About two thirds of the way back along a crawler's welded body we need a cross wall. It ties the two side walls together and props the deck, which with its oil-filled valve box weighs about 80 kg.

Datum: the body's centreline and the ground, in mm, seen from the front.

- Side walls: inner faces at x ±246.2, from z 135 to 395. Above that they step outward.
- Deck: underside at z 527.
- A slurry hose of 120 mm passes at (37, 256). It shifts as the robot's head lifts, and gets a rubber rim.
- Oil hoses of 20 to 28 mm pass at x up to ±165, between z 400 and 470.
- Two lamp cables of 6.5 mm pass at x ±175, z 466.
- Two pairs of 20 mm hoses pass at x ±168, between z 195 and 255.

The body floods, and silt must be able to leave it. Sixty a year.

The wall works in its own plane, so a flat plate does it: 4.76 mm S235, laser-cut, welded in and painted with the body. It is 492.5 mm wide to meet both side walls, and reaches from z 140 up to the deck's underside.

The rest is openings. The slurry hose gets a round hole of 170 mm. With its rubber rim that leaves about 22 mm all round the hose for its movement.

A window of 400 x 110 mm under the deck passes the oil hoses and the lamp cables. Two more, 144 and 76 mm wide and 190 high, stand on either side of the round hole. They pass the outer hoses and let silt through. Their widths differ because the slurry hose runs off centre.

At least 20 mm of plate remains between the openings, and all windows have 30 mm corners, so no sharp corner starts a crack.

All three windows get rubber edge strip for 5 mm plate, about 2.1 m in all, pushed on after painting, before the hoses go in. The lowest 28 mm oil hoses pass within 10 mm of an edge, with no clamp to hold them off, and on bare steel they can chafe through under pressure.

CAD program (CadQuery, mm):

```python
"""Chassis bulkhead, drawn flat: x runs across, y is the height above the ground (the brief's z), and the thickness runs along z toward the front."""

import cadquery as cq

T3 = 3.04
T5 = 4.76
T8 = 7.94
T19 = 19.05
TRACK_X = 370
FRAME_HALF = 92
FRAME_Z = (135, 292)
INNER_FACE = FRAME_HALF + T8
BODY_Z = (395, 530)
WALL_X, WALL_LOW = TRACK_X - INNER_FACE - T19, FRAME_Z[0]
DECK_Z = BODY_Z[1] - T3
HOSE_WAY, HOSE_WAY_AT = 170, (37, 256)  # through the middle bulkhead


def window(x, y, wide, high):
    return (
        cq.Workplane("XY", origin=(x, y, 0))
        .box(wide, high, T5, centered=(True, True, False))
        .edges("|Z")
        .fillet(30)
    )


def make_chassis_bulkhead():
    half = WALL_X - T5
    low = WALL_LOW + 5
    part = (
        cq.Workplane("XY", origin=(0, low, 0))
        .box(2 * half, DECK_Z - low, T5, centered=(True, False, False))
        .edges("|Z and >Y")
        .fillet(10)
    )
    part = part.cut(cq.Workplane("XY").center(*HOSE_WAY_AT).circle(HOSE_WAY / 2).extrude(T5))
    part = part.cut(window(0, 445, 400, 110))  # this window and the two below get rubber edge strip after painting
    for x, wide in ((-146, 144), (180, 76)):
        part = part.cut(window(x, 260, wide, 190))
    return part


result = make_chassis_bulkhead()
```
